- Job: rear corner upright of a wheeled cabinet that carries a small robot arm and a table.
- Datum: top of the 40 x 40 mm caster plate welded under the post.
- Rails with 40 mm square ends butt against the front face and one side face, centred at 20 and 575 mm. They are welded all round.
- The shelf's upper face is at 595 mm; nothing may stand above it here.
- A 40 mm square upright for the table is welded to the rear face from 580 mm up. It brings down as much as 460 N, 40 mm behind the post's centre.
- The whole cart may weigh 250 kg and rock on two diagonal wheels: 1,230 N up through the post, from a wheel that trails 34 mm off its axis.
- Dry classroom; the frame is coated as one.
- 120 a year.

The post needs flat faces to weld to and very little strength. Square S235 tube, 40 x 40 x 2 mm, gives each rail end a face of its own width, and 2 mm welds easily.

Wheel load gives 1,230 N over about 300 mm², or 4 MPa. The wheel's offset and the table's upright add 1,230 x 34 + 460 x 40 = 60,200 N mm over a section modulus of about 3,500 mm³, or 17 MPa. At 21 MPa in all, the wall is set by welding and handling, not by load.

The length is 595 mm, so the post ends level with the shelf and with the upper rails. It is sawn square at both ends and has no holes: everything that meets it is welded, and the caster's thread is in the plate below.

CAD program (build123d, mm):

```python
"""Rear post."""

from build123d import *

CUT = Mode.SUBTRACT
TUBE, TUBE_WALL, TUBE_R = 40, 2, 3
CASTER_H = 148
FOOT_T = 12
SHELF_Z = 755
FRAME_Z = CASTER_H + FOOT_T


def box_tube(length, high=TUBE):
    with BuildSketch() as section:
        RectangleRounded(TUBE, high, TUBE_R)
        RectangleRounded(TUBE - 2 * TUBE_WALL, high - 2 * TUBE_WALL, TUBE_R - TUBE_WALL, mode=CUT)
    extrude(section.sketch, length)


length = SHELF_Z - FRAME_Z

with BuildPart() as tube:
    box_tube(length)

result = tube.part
```
